Three motor leads pass down through the floor of a drone's motor housing, and rain gets onto that floor. Below it is the speed controller. Close the hole round the leads.

The hole is a slot 10 x 23 mm with 3.2 mm corners, through 5 mm of aluminium. From its centre, the leads cross at −6.5, 0 and +6.5 mm along its length, each 3.2 mm in diameter. They arrive with a plug already fitted, and that plug needs the whole slot to pass. So your part has to go on after the leads are through, and come off again when a motor is changed. It should stay in by itself under vibration. 900 a year.

Since the plug is already on, the seal has to open sideways to take the leads. I cut it from 5 mm EPDM sheet, as thick as the floor, by laser; the shape is flat and EPDM stands weather.

Three 3.2 mm holes match the leads. From each, a 0.3 mm slit runs to the same long edge, so a lead is pushed in from the side.

The outline is 10.8 x 23.8 mm, 0.4 mm larger than the slot all round. Pressed home, that squeeze does three jobs: it seals the edge, shuts the slits and holds the bung without a fastener.

CAD program (CadQuery, mm):

```python
"""Phase bung. The origin is on the motor's axis: the slot's centre lies at x = 29.5, y = 0, its length runs along y, and z = 0 is the bung's underside."""

import cadquery as cq

SEAL_SLIT = 0.3
DECK_LOW = 9
DECK_TOP = 14
PHASE_X, PHASE_SLOT, PHASE_LEADS, PHASE_D = 29.5, (10, 23, 3.2), (-6.5, 0, 6.5), 3.2  # the slot passes the motor's plug
BUNG_SQUEEZE = 0.4

width, length, corner = PHASE_SLOT

bung = (
    cq.Workplane("XY", origin=(PHASE_X, 0, 0))
    .box(width + 2 * BUNG_SQUEEZE, length + 2 * BUNG_SQUEEZE, DECK_TOP - DECK_LOW, centered=(True, True, False))
    .edges("|Z")
    .fillet(corner + BUNG_SQUEEZE)
)

leads = (
    cq.Workplane("XY")
    .pushPoints([(PHASE_X, y) for y in PHASE_LEADS])
    .circle(PHASE_D / 2)
    .extrude(DECK_TOP)
)
slits = (
    cq.Workplane("XY")
    .pushPoints([(PHASE_X - width / 2, y) for y in PHASE_LEADS])
    .rect(width, SEAL_SLIT)
    .extrude(DECK_TOP)
)

result = bung.cut(leads).cut(slits)
```
